A lead screw in a three-finger gripper pushes this piece along the gripper's axis, and it rocks three cranks at once. Each crank ends in an aluminium nose, 8 in diameter and 20 wide, set across the axis at 120° to the next. As the cranks rock, the noses' centres stay between 14 and 14.9 from the axis. The thrust is 750 N, and 1,100 at peak, in both directions, at 12 mm/s over a stroke of 10.9. The screw's nut has a plain body of 12 to be pressed in. Three fixed steel rods of 4, on a 29 circle midway between the cranks, must take the side loads. One goes into each gripper, 50 a year, and it has to run with little grease.

A groove round a turned body drives all three noses alike and needs no indexing for them. I turn it from phosphor bronze, which slides well on the steel rods. On bare aluminium it doesn't: the noses are too soft for it, and with little grease they would gall and wear. Before the gripper runs, they must be hard-anodised, 0.03 thick, and polished to a finished 8.

The groove is 8.1 wide, so reversing loses only 0.1. Its flanges are 36 across. At 14.9 from the axis that gives a contact line of 20.2, just the width of a nose. The core is 17, which leaves 1.5 under the noses.

The flanges are 3 thick. At peak each nose presses with 367 N, 6.4 out from the core. That is 2.3 N m on a root about 17 wide, some 92 MPa.

The guide holes are reamed to 4.1 through both flanges in one pass, so they line up over the whole 14.1 of length.

The model, in build123d:

```python
"""Spool. Moves the three cranks; three rods keep their side loads off the lead screw."""

import math
from typing import NamedTuple
from build123d import *

PITCH = {2.5: 0.45, 3: 0.5, 4: 0.7, 5: 0.8, 6: 1, 8: 1.25, 12: 1.75}
NOSE_D = 8
PIN_D = 4
SPOOL_D, SPOOL_CORE_D, SPOOL_FLANGE, NUT_D, GUIDE_PCD, GUIDE_ANGLE = 36, 17, 3, 12, 29, 60
SPOOL_L = NOSE_D + 0.1 + 2 * SPOOL_FLANGE
UP = (0, 0, 1)
ON = (Align.CENTER, Align.CENTER, Align.MIN)
UNDER = (Align.CENTER, Align.CENTER, Align.MAX)


def polar(r, angle):
    return r * math.cos(math.radians(angle)), r * math.sin(math.radians(angle))


def at(x, y, z, way=UP):
    """A place whose z points along way."""
    return Location(Plane((x, y, z), z_dir=way))


def circle_of(pcd, n, z, way=UP, start=0):
    return [at(*polar(pcd / 2, start + 360 * k / n), z, way) for k in range(n)]


def chamfered(points):
    """The corners of an outline; a third number at a corner chamfers it."""
    corners = []
    for before, p, after in zip(points[-1:] + points[:-1], points, points[1:] + points[:1]):
        if len(p) == 2:
            corners.append(p)
            continue
        for q in (before, after):
            part = p[2] / math.dist(p[:2], q[:2])
            corners.append((p[0] + (q[0] - p[0]) * part, p[1] + (q[1] - p[1]) * part))
    return corners


def outline(points, plane=Plane.XZ, radius=0):
    """A sketch through these corners; on XZ they are (radius, z), ready to revolve."""
    with BuildSketch(plane) as sketch:
        with BuildLine():
            Polyline(*chamfered(list(points)), close=True)
        make_face()
        if radius:
            fillet(sketch.vertices(), radius)
    return sketch.sketch


def rod(d, z0, z1, mode=Mode.ADD):
    with Locations((0, 0, z0)):
        Cylinder(d / 2, z1 - z0, align=ON, mode=mode)


class Holes(NamedTuple):
    """Like holes. Each place is a mouth, with z pointing out of it."""
    places: list
    d: float
    depth: float
    kind: str = "drill"  # drill, ream, tap, or flat for a counterbore
    blind: bool = False
    sink: float = 0  # diameter of a countersink at the mouth
    flare: float = 4  # how far its cone goes on above the mouth


def drill(*groups):
    """Cuts groups of holes in the part that is being built. The core hole goes two pitches past a blind thread, and 1 past a blind fit."""
    for g in groups:
        with Locations(*g.places):
            rod(g.d, -g.depth, 1, Mode.SUBTRACT)
            if g.kind == "tap" and g.blind:
                rod(g.d - PITCH[g.d], -g.depth - 2 * PITCH[g.d], 0, Mode.SUBTRACT)
            if g.kind == "ream" and g.blind:
                rod(g.d - 0.2, -g.depth - 1, 0, Mode.SUBTRACT)
                with Locations((0, 0, -g.depth - 1)):
                    Cone(0.1, g.d / 2 - 0.1, 0.3 * (g.d - 0.4), align=UNDER, mode=Mode.SUBTRACT)
            if g.sink:
                with Locations((0, 0, g.flare)):
                    Cone(g.d / 2 - 0.2, g.sink / 2 + g.flare, (g.sink - g.d) / 2 + g.flare + 0.2, align=UNDER, mode=Mode.SUBTRACT)


def turned(profile, *holes):
    with BuildPart() as part:
        revolve(outline(profile), Axis.Z)
        drill(*holes)
    return part.part


def guide_rods(z):
    return circle_of(GUIDE_PCD, 3, z, UP, GUIDE_ANGLE)


SPOOL_PROFILE = [(NUT_D / 2, -SPOOL_L / 2, 0.4), (SPOOL_D / 2, -SPOOL_L / 2, 0.3), (SPOOL_D / 2, SPOOL_FLANGE - SPOOL_L / 2), (SPOOL_CORE_D / 2, SPOOL_FLANGE - SPOOL_L / 2),
                 (SPOOL_CORE_D / 2, SPOOL_L / 2 - SPOOL_FLANGE), (SPOOL_D / 2, SPOOL_L / 2 - SPOOL_FLANGE), (SPOOL_D / 2, SPOOL_L / 2, 0.3), (NUT_D / 2, SPOOL_L / 2, 0.4)]
SPOOL_GUIDE = Holes(guide_rods(SPOOL_L / 2), PIN_D + 0.1, SPOOL_L, "ream")

result = turned(SPOOL_PROFILE, SPOOL_GUIDE)
```
